Serological pipettes of 1 to 100 mL, with mouth ends from 4.8 to 8.0 mm, are pushed by hand with up to 20 N into this part, which must grip them, seal them and lead their air to a disc filter. It sits in a rigid cone, and heights are from the floor at the cone's tip: the floor has a 12 mm opening, the bore is 18.4 mm wide there and 20.8 mm at 48 mm, and the filter's flat underside lies at 54.2 mm, with a Luer spigot 8 mm long pointing down from it, 4.44 mm thick at its root and 3.96 mm at its tip. The joint holds a 400 mm column of water without dripping, the part is autoclaved at 121 °C for 20 minutes, and the yearly need is 20,000.

One opening has to seal ends that differ by 3.2 mm, so the bore is a taper in soft rubber. Silicone withstands the autoclave.

- **Taper:** from 9.3 to 4.3 mm over 22 mm, so both the 8.0 and the 4.8 mm end meet it along its length.
- **Lead-in:** 9 mm long, with six ribs that run on into the first 7 mm of the taper and steady thick pipettes.
- **Neck:** behind the taper the bore narrows to 3.5 mm and grips the thinnest ends.
- **Filter end:** a 4.1 mm bore is stretched by the spigot's thick root. The part is 54.5 mm long in a space of 54.2, so its end face is squeezed 0.3 mm against the filter.
- **Outside:** three rings press 0.2 to 0.3 mm into the cone's wall and keep the part in place.

The push passes through about 65 mm² of rubber behind the taper: 20 / 65 = 0.3 MPa. Grip and seal after it are to be tested.

The part is compression-moulded in a split mould. Two core pins meet in the neck, the narrowest place, so each draws out of its own end.

CAD program (CadQuery, mm):

```python
"""Pipette adapter."""

import cadquery as cq

COLLAR_Z = -11
NOSE_L = 72
NOSE_D = 22
NOSE_WALL = 1.8
MOUTH_D, THROAT_D, TAPER_L = 9.3, 4.3, 22
STEADY_D, STEADY_L, STEADY_TAPER, NECK_D = 8.7, 9, 1 / 16, 3.5  # a ribbed lead-in ahead of the taper steadies thick pipettes, a neck behind it grips the thinnest
FILTER_T = 5
LUER_L = 8
LUER_BORE = 4.1


def turned(*profile):
    """A solid about Z from (radius, z) corners."""
    return cq.Workplane("XZ").polyline(profile).close().revolve(360, (0, 0, 0), (0, 1, 0))


top, throat = NOSE_L - NOSE_WALL + COLLAR_Z - FILTER_T + 0.3, STEADY_L + TAPER_L
mouth = (MOUTH_D + STEADY_L * STEADY_TAPER) / 2
adapter = turned((mouth, 0), (7.5, 0), (7, throat - 3), (5, throat + 1), (5, top - 4), (7, top - 2), (7, top), (2.3, top), (LUER_BORE / 2, top - 0.8), (LUER_BORE / 2, top - LUER_L),
                 (NECK_D / 2, top - LUER_L - 1.5), (NECK_D / 2, throat + 3.5), (THROAT_D / 2, throat), (MOUTH_D / 2, STEADY_L))

# ribs that steady the pipette
rib = (
    cq.Workplane("XZ")
    .polyline([(mouth, 0), (6, 0), (6, TAPER_L), *(((STEADY_D - z * STEADY_TAPER) / 2, z) for z in (TAPER_L, 1.2))])
    .close()
    .extrude(1, both=True)
)
for k in range(6):
    adapter = adapter.union(rib.rotate((0, 0, 0), (0, 0, 1), 60 * k))

for z in (0, 10, 20):  # ribs that grip the cone
    r = NOSE_D / 2 - NOSE_WALL + 0.25 + z * 0.028
    adapter = adapter.union(turned((6.5, z), (r - 0.9, z), (r, z + 1), (r, z + 2), (6.5, z + 3.5)))

result = adapter
```
